The back of a field robot's service bay needs a closure that carries a hatch, twelve a year, exposed to rain and dirt. From the bay's centre, two posts 60 mm wide stand 370 mm to either side with M5 threads 100 mm up and down; hitch parts limit the height to 137 mm each way, and a stop button for a 22.3 mm hole belongs 445 mm to the right. Through the hatch a user lifts out cans that pass between 92 mm below and 94 mm above centre and reach 312 mm to the right, and reaches the coupling on a 60 mm wide refill bracket 240 mm to the left, which is welded to the closure's back by feet that end 125 mm up and down; two hinges each have M4 screws 12 mm to either side of their middles, which lie 120 mm left and right, with the screws 122 mm up.

The posts carry the structure, so the closure is a flat 3 mm sheet of 5052 without folds, laser-cut and powder-coated. The strips beside the opening set its thickness, as shown below.

The opening comes first. Cans need 186 mm of height on their way out, so 220 mm leaves at least 16 mm above and below. A width of 660 mm clears the outermost can by 18 mm and takes in the refill bracket on the other side.

The sheet is 960 × 270 mm. That leaves 25 mm above and below the opening, and the four 4.5 mm hinge holes sit near the middle of the upper strip. At each side 150 mm remains, which covers the post and leaves room outboard of it for the stop button.

The strips above and below the opening carry the refill bracket, and 2 mm would be too thin for that. A push of 100 N on its coupling puts 50 N on each strip, 90 mm from the opening's end. The moment there is 50 × 90 × 570² / 660² = 3360 N mm; over a 2 mm strip's section modulus of 25 × 2² / 6 = 16.7 mm³ that is 201 MPa, and 5052-H32 yields at about 190 MPa. At 3 mm the modulus is 25 × 3² / 6 = 37.5 mm³, and the stress 90 MPa. The hinges take M4 × 16 screws. The hatch is 2 mm thick and flush with this sheet at the back, so its designer is asked for a 1 mm shim under each leaf on the hatch.

Four 5.5 mm holes match the posts. Corners are rounded, 8 mm outside and 4 mm in the opening.

The part in FreeCAD (millimetres):

```python
"""Rear panel."""

import FreeCAD as App
import Part
from FreeCAD import Vector


def both(*values):
    return sorted(side * value for value in values for side in (-1, 1))


def grid(xs, ys):
    return [(x, y) for x in xs for y in ys]


CLEAR = {3: 3.4, 4: 4.5, 5: 5.5, 6: 6.6, 8: 9, 10: 11, 12: 13.5}
SKIN = 3  # sheet thickness, for the strips that carry the refill bracket
STOP_HOLE = 22.3  # IEC 60947-5-1 panel hole
RAIL, RAIL_Y, LOWER_Z, UPPER_Z = 60, 370, 730, 1060
TRUSS_H = UPPER_Z - LOWER_Z - RAIL
PANEL_W = 960
PANEL_SCREWS = grid(both(RAIL_Y), both(100))
HATCH_W = 660
HATCH_H = 220
HINGE_Y = both(120)
REAR_STOP_Y = 445
HINGE_SCREWS = grid(both(12), both(13))


def block(size, radius):
    width, height, depth = size
    box = Part.makeBox(width, height, depth, Vector(-width / 2, -height / 2, 0))
    corners = [e for e in box.Edges if e.BoundBox.ZLength > depth / 2]
    return box.makeFillet(radius, corners)


def drill(spots, d, depth):
    return [Part.makeCylinder(d / 2, depth, Vector(x, y, 0)) for x, y in spots]


HINGE_AT = grid(HINGE_Y, [HATCH_H / 2 - 1])


def hinge_screws(side):
    return [(x + dx, y + dy) for x, y in HINGE_AT for dx, dy in HINGE_SCREWS if dy * side > 0]


panel = block((PANEL_W, TRUSS_H, SKIN), radius=8)
panel = panel.cut(block((HATCH_W, HATCH_H, SKIN), radius=4))
holes = drill(PANEL_SCREWS, CLEAR[5], SKIN)
holes += drill([(REAR_STOP_Y, 0)], STOP_HOLE, SKIN)
holes += drill(hinge_screws(1), CLEAR[4], SKIN)
panel = panel.cut(holes)

result = panel
Part.show(result)
```
